A stereo camera looks forward from a pod on a mower's roof, and this window shuts the pod's front and sides against rain, jets and twigs. With y forward of the wheel axle and z above the ground, the lenses lie at x ±30, z 213, and end at y 95; the camera is a sealed module, 82 mm wide. The pod's hood has a 2.5 mm wall and ends in a level visor at z 226 that reaches y 110 and x ±67. Its side edges slope from y 84 at the visor down to y 58 at z 182. Below, the roof lies at z 200 beside the camera, at y 70, and at z 189 in front of it, at y 98. The window must be fixed to the hood without visible screws, leave both views clear and hide the rest of the inside. Some 30,000 are needed a year.

One wrap-round pane avoids joints at the corners, where water would enter. I mould it in polycarbonate, which is clear and survives blows from twigs, with a wall of about 2 mm. Bare, it would scratch and yellow outdoors, so it needs a UV-stabilised grade and a hard coat on its outer face. It stays clear before the lenses and is masked black from behind elsewhere.

The front leans outward as it rises, by 10.5 mm over 47 mm, and ends nearly 2 mm behind the visor's edge. It therefore faces slightly downward, under cover, and drops run off. The same lean widens the pane upward on all sides, so it comes off its core without side slides.

The pane stands about 7 mm in front of the lenses, and its front is only slightly curved, to bend the view little. The front's inner face leans like the outer one, by 10.5 mm over 47 mm, which makes the wall an even 2 mm. If it leaned by 10.5 mm over 51 mm, the wall there would grow from 1.7 mm at the roof to 2.3 mm at the visor, and this wedge of 1° would tilt both views by about 0.6°.

Its upper and side edges follow the hood's opening with 0.05 mm to spare, and are bonded there. They overlap the hood's wall by only 0.7 mm at the middle of the front and 0.3 mm at the foot of the sides, which moulding tolerances can use up. Glue between the edges alone would not surely hold or seal, so a bead of elastic adhesive about 2 mm wide, of a kind that does not craze polycarbonate, must also fill the corner behind them all along, before the camera goes in. The lower edge follows the roof with a gap of 0.3 mm. A jet can drive some water through it; the sealed camera bears that, and the water runs out again down the roof.

The model, in CadQuery:

```python
"""Camera window."""

import math
import cadquery as cq


def both(half):
    """A symmetric outline from its right half."""
    return [*half, *[(-x, *rest) for x, *rest in reversed(half) if x]]


AXLE_Z = 101
STATIONS = (0, 58, 96, 116, 150, 200)
TOP_ROWS = [(-420, 219, 216, 208, 202, 189, 168), (-360, 232, 229, 220, 213, 198, 175), (-300, 240, 236, 229, 221, 203, 176), (-230, 245, 241, 235, 228, 205, 173),
            (-170, 246, 243, 237, 229, 205, 173), (-110, 243, 240, 234, 225, 202, 172), (-55, 237, 234, 228, 217, 197, 170), (0, 226, 223, 217, 206, 188, 163),
            (50, 211, 208, 202, 192, 177, 152), (100, 188, 186, 180, 171, 156, 134), (150, 157, 154, 149, 143, 132, 118), (200, 129, 127, 124, 121, 114, 106)]
ARCH_Y = 2
ARCH_R = 116
ARCH_X = 144
ARCH_BLEND = 14
GAP = 0.3
VISOR_Z = 226
POD_FRONT = [(84, VISOR_Z), (58, 182)]  # where the window meets the hood, y and z
WINDOW_TOP, WINDOW_FOOT, WINDOW_T = both([(30, 108.5, 150), (65.5, 99, 8), (66.5, 40)]), both([(29, 98, 150), (63.5, 89, 8), (65, 40)]), 2


def outline(corners, inset=0, z=0):
    """A closed convex outline through clockwise corners (x, y, radius), moved in by inset."""
    points = [cq.Vector(c[0], c[1], z) for c in corners]
    sides = [(b - a).normalized() for a, b in zip(points, points[1:] + points[:1])]
    turns = []
    for k, corner in enumerate(corners):
        come, go = sides[k - 1], sides[k]
        bend = come.getAngle(go)
        inward = cq.Vector(come.y + go.y, -come.x - go.x, 0).normalized()
        tip = points[k] + inward * (inset / math.cos(bend / 2))
        radius = corner[2] - inset if len(corner) > 2 else 0
        run = radius * math.tan(bend / 2)
        turns.append((tip - come * run, tip + inward * (radius / math.cos(bend / 2) - radius), tip + go * run, radius))
    edges = []
    for (start, middle, end, radius), following in zip(turns, turns[1:] + turns[:1]):
        if radius:
            edges.append(cq.Edge.makeThreePointArc(start, middle, end))
        edges.append(cq.Edge.makeLine(end, following[0]))
    return cq.Wire.assembleEdges(edges)


def faired(knots, values, at):
    """The value at a place on a fair curve through the given ones."""
    k = min(max(sum(knot <= at for knot in knots) - 1, 0), len(knots) - 2)
    rates = [(b - a) / (v - u) for a, b, u, v in zip(values, values[1:], knots, knots[1:])]
    steps = [v - u for u, v in zip(knots, knots[1:])]
    slopes = [rates[0], *((p * h + q * g) / (g + h) for p, q, g, h in zip(rates, rates[1:], steps, steps[1:])), rates[-1]]
    t, h = (at - knots[k]) / steps[k], steps[k]
    return (1 + 2 * t) * (1 - t) ** 2 * values[k] + t * (1 - t) ** 2 * h * slopes[k] + t * t * (3 - 2 * t) * values[k + 1] + t * t * (t - 1) * h * slopes[k + 1]


def top_line(x):
    across = [-s for s in STATIONS[:0:-1]] + list(STATIONS)
    return [faired(across, row[:1:-1] + row[1:], x) for row in TOP_ROWS]


def top_z(x, y):
    """Height of the skin: the fair roof and shoulders, and the wheel arch blended into them."""
    body = faired([row[0] for row in TOP_ROWS], top_line(abs(x)), y)
    radius = ARCH_R - max(ARCH_X - abs(x), 0) ** 2 / 60
    flank = 0.88 * radius  # where the arch runs out along its tangent
    arch = AXLE_Z + (math.sqrt(radius ** 2 - min(abs(y - ARCH_Y), flank) ** 2) - 1.85 * max(abs(y - ARCH_Y) - flank, 0) if radius > 0 else -ARCH_R)
    return max(body, arch) + max(ARCH_BLEND - abs(body - arch), 0) ** 2 / (4 * ARCH_BLEND)


def top():
    """All that lies under the skin: a loft through side profiles."""
    ys = [-420, -380, -340, -300, -260, -220, -185, -155, -130, -112, -98, -85, -70, -50, -26, 0, 26, 50, 68, 82, 93, 103, 113, 125, 140, 160, 180, 200]
    sections = []
    for x in range(-200, 201, 10):
        points = [cq.Vector(x, y, top_z(x, y)) for y in ys]
        crown = cq.Edge.makeSpline(points, parameters=ys)
        feet = [points[-1], cq.Vector(x, ys[-1], 80), cq.Vector(x, ys[0], 80), points[0]]
        sections.append(cq.Wire.assembleEdges([crown, *(cq.Edge.makeLine(a, b) for a, b in zip(feet, feet[1:]))]))
    return cq.Workplane(obj=cq.Solid.makeLoft(sections))


def window_body(depth=0):
    """All that lies inside the pane's outer face, less depth. Both faces lean alike, so that the pane does not tilt the views."""
    return cq.Workplane(obj=cq.Solid.makeLoft([outline(WINDOW_FOOT, depth, 180), outline(WINDOW_TOP, depth, VISOR_Z + 1)], True))


pod_mouth = (
    cq.Workplane("YZ")
    .polyline([*POD_FRONT, (58, 150), (160, 150), (160, VISOR_Z)])
    .close()
    .offset2D(-0.05)
    .extrude(120, both=True)
)

result = (
    window_body()
    .intersect(pod_mouth)
    .cut(window_body(WINDOW_T))
    .cut(top().translate((0, 0, GAP)))
)
```
